A robot's wrist bends about a cross axis on this part, which turns at the forearm's end and warms by 40 °C. All distances are from the point where the two axes cross. It bolts to a flange 123 mm behind, with a 50 mm spigot and twelve M6 threads on a 92 mm circle. A 32 mm shaft comes through from there; its 42 × 7 mm bearing has its front face 58.5 mm behind and is pressed in by 0.01 mm. A plate on that face holds it with four M3 screws on a 49 mm circle. Mitre gears 55 mm across turn inside. On the near side, at 40 mm, a hollow pivot with a 37 mm spigot takes six M4 screws on a 48 mm circle. On the far side, at 44 mm, a reducer output with a 58 mm spigot takes twelve M6 on 75 mm. A 60 mm cap, pressed in against a shoulder 30 mm ahead, closes the front. Grease leaves by an M10 × 1 plug on the neck's far side, 85 mm behind. The hand swings round the head at 48.5 mm radius. Drive torque peaks at 580 N m. 1,500 a year.

The part is a crossing of two bores with a neck behind it, so it is sand-cast round one core and milled from four sides.

Ductile iron is chosen for the bearing seat. Aluminium grows about 0.015 mm more than the steel ring over 42 mm and 40 °C, and the 0.01 mm press would be lost. Iron grows like the bearing.

The head is a cylinder 92 mm across, which leaves 2.5 mm to the hand. A 56 mm bore from the front lets the mitre gears in. The neck is 68 mm across with a 36 mm core, 2 mm clear of the shaft all round.

The weakest ring lies just ahead of the bearing, where the wall is 6 mm. Its section modulus is 16,700 mm³, so 580 N m gives 35 MPa. The rear flange is 108 mm across and 11 mm thick, with its screw heads on the wrist side.

The part in CadQuery (millimetres):

```python
"""Wrist base."""

import math
import cadquery as cq

FOREARM_LENGTH = 915
DRAFT, STOCK, EDGE = 1.5, 3, 0.5  # degrees on castings, machining allowance, lead-in chamfer
RING_PRESS = 0.01
DRILL_POINT = 140
PITCH = {3: 0.5, 4: 0.7, 6: 1}
CLEAR = {6: 6.6}
PORT, PORT_PITCH = 10, 1
SHIM = 0.5  # behind each mitre gear; the fitter sets the mesh with it, in steps of 0.1

BEARING_OUTSIDE, BEARING_WIDTH = 42, 7  # 6806-2RS C4
CASING_NOSE = 243
DRUM_END = 515
SLEEVE_MITRE_BACK = 58  # measured from the apex
BEND_SEAT = SLEEVE_MITRE_BACK + SHIM
ROLL_SEAT = CASING_NOSE + DRUM_END
ROLL_REDUCER_OUT = 18
ROLL_FLANGE_THICK = 16
NECK_ROOT = ROLL_SEAT + ROLL_REDUCER_OUT + ROLL_FLANGE_THICK - FOREARM_LENGTH  # the wrist base's seat, from the wrist centre
NECK_FLANGE, NECK_FLANGE_THICK, NECK_D = 108, 11, 68
HEAD_D, HEAD_NEAR, HEAD_FAR, HEAD_BORE = 92, -40, 44, 56
CAP_D = 60
CAP_SEAT = 30
CROSS_BORE = 37
ROLL_OUTLET = (0, 32, -85)


def spun(profile, plane="XZ"):
    """A solid of revolution from (diameter, height) corners, about the plane's y."""
    return cq.Workplane(plane).polyline([(d / 2, z) for d, z in profile]).close().revolve(360, (0, 0), (0, 1))


def placed(at, tool):
    """The tool at each point of a workplane, its z along the normal."""
    return at.eachpoint(lambda loc: tool.val().moved(loc), True)


def seat(at, d, depth):
    """A fitted bore with its lead-in chamfer."""
    return placed(at, spun([(0, -depth), (d, -depth), (d, -EDGE), (d + 2 * EDGE, 0), (0, 0)]))


def drill_tip(d):
    return d / 2 / math.tan(math.radians(DRILL_POINT / 2))


def tapped(at, size, depth, pitch=0, hole=0):
    pitch = pitch or PITCH[size]
    deep = hole or depth + math.ceil(2 * pitch)
    d = round((size - pitch) * 20) / 20
    return placed(at, spun([(0, 0), (size, 0), (size, -depth), (d, -depth), (d, -deep), (0, -deep - drill_tip(d))]))


# casting
top = NECK_ROOT + NECK_FLANGE_THICK
head = spun(
    [
        (0, HEAD_NEAR - STOCK),
        (HEAD_D - 2.4, HEAD_NEAR - STOCK),
        (HEAD_D, 0),
        (HEAD_D - 2.4, HEAD_FAR + STOCK),
        (0, HEAD_FAR + STOCK),
    ],
    "XY",
)
neck = spun(
    [
        (0, NECK_ROOT - STOCK),
        (NECK_FLANGE, NECK_ROOT - STOCK),
        (NECK_FLANGE, top + 1),
        (NECK_D + 8, top + 3),
        (NECK_D, top + 9),
        (NECK_D, -10),
        (0, -10),
    ],
    "YZ",
)

# zero mark lug
lean = 9 * math.tan(math.radians(DRAFT))
lug_root = cq.Sketch().rect(16, 9).vertices().fillet(2)
lug_top = cq.Sketch().rect(16 - 2 * lean, 9 - 2 * lean).vertices().fillet(2 - lean)
lug = (
    cq.Workplane("XZ", origin=(NECK_FLANGE / 2 - 2, 0, NECK_ROOT + 3))
    .placeSketch(lug_root, lug_top.moved(cq.Location(cq.Vector(0, 0, 9))))
    .loft(ruled=True)
)
lug = lug.union(lug.mirror("XZ"))
base = head.union(neck).union(lug)

# neck: seat, screw face, room for the shafts, pilot and flange holes
neck_seat = cq.Workplane("XY", origin=(0, 0, NECK_ROOT))
base = (
    base.cut(neck_seat.rect(NECK_FLANGE + 16, NECK_FLANGE + 16).extrude(-10))
    .cut(cq.Workplane("XY", origin=(0, 0, top)).circle(60).circle(40).extrude(6))
    .cut(neck_seat.circle(18).extrude(-BEND_SEAT - NECK_ROOT))
    .cut(seat(cq.Workplane("YX", origin=(0, 0, NECK_ROOT)), 50, 5))
    .cut(neck_seat.polarArray(46, 15, 360, 12).circle(CLEAR[6] / 2).extrude(15))
)

# gear bore, cap seat, bearing seat and retainer screws
gear_seat = cq.Workplane("XY", origin=(0, 0, -BEND_SEAT))
base = (
    base.cut(gear_seat.circle(HEAD_BORE / 2).extrude(HEAD_D / 2 + BEND_SEAT + 1))
    .cut(cq.Workplane("XY", origin=(0, 0, CAP_SEAT)).circle(CAP_D / 2).extrude(HEAD_D / 2 - CAP_SEAT + 1))
    .cut(seat(gear_seat, BEARING_OUTSIDE - RING_PRESS, BEARING_WIDTH))
    .cut(tapped(gear_seat.polarArray(24.5, 45, 360, 4), 3, 7.5))
)

# trunnion face, bore and screws
near = cq.Workplane("XZ", origin=(0, HEAD_NEAR, 0))
base = (
    base.cut(near.rect(HEAD_D, HEAD_D).extrude(STOCK + 0.2))
    .cut(seat(near, CROSS_BORE, 22))
    .cut(tapped(near.polarArray(24, 0, 360, 6), 4, 9.5))
)

# reducer face, pilot and screws
far = cq.Workplane("ZX", origin=(0, HEAD_FAR, 0))
base = (
    base.cut(far.rect(HEAD_D, HEAD_D).extrude(STOCK + 0.2))
    .cut(seat(far, HEAD_BORE + 2, 28))
    .cut(tapped(far.polarArray(37.5, 15, 360, 12), 6, 11))
)

# grease port and its face
outlet = cq.Workplane("ZX", origin=ROLL_OUTLET)
base = base.cut(outlet.circle(9).extrude(4.2)).cut(
    tapped(cq.Workplane("ZX", origin=ROLL_OUTLET), PORT, 10, PORT_PITCH, 16)
)

result = base
```
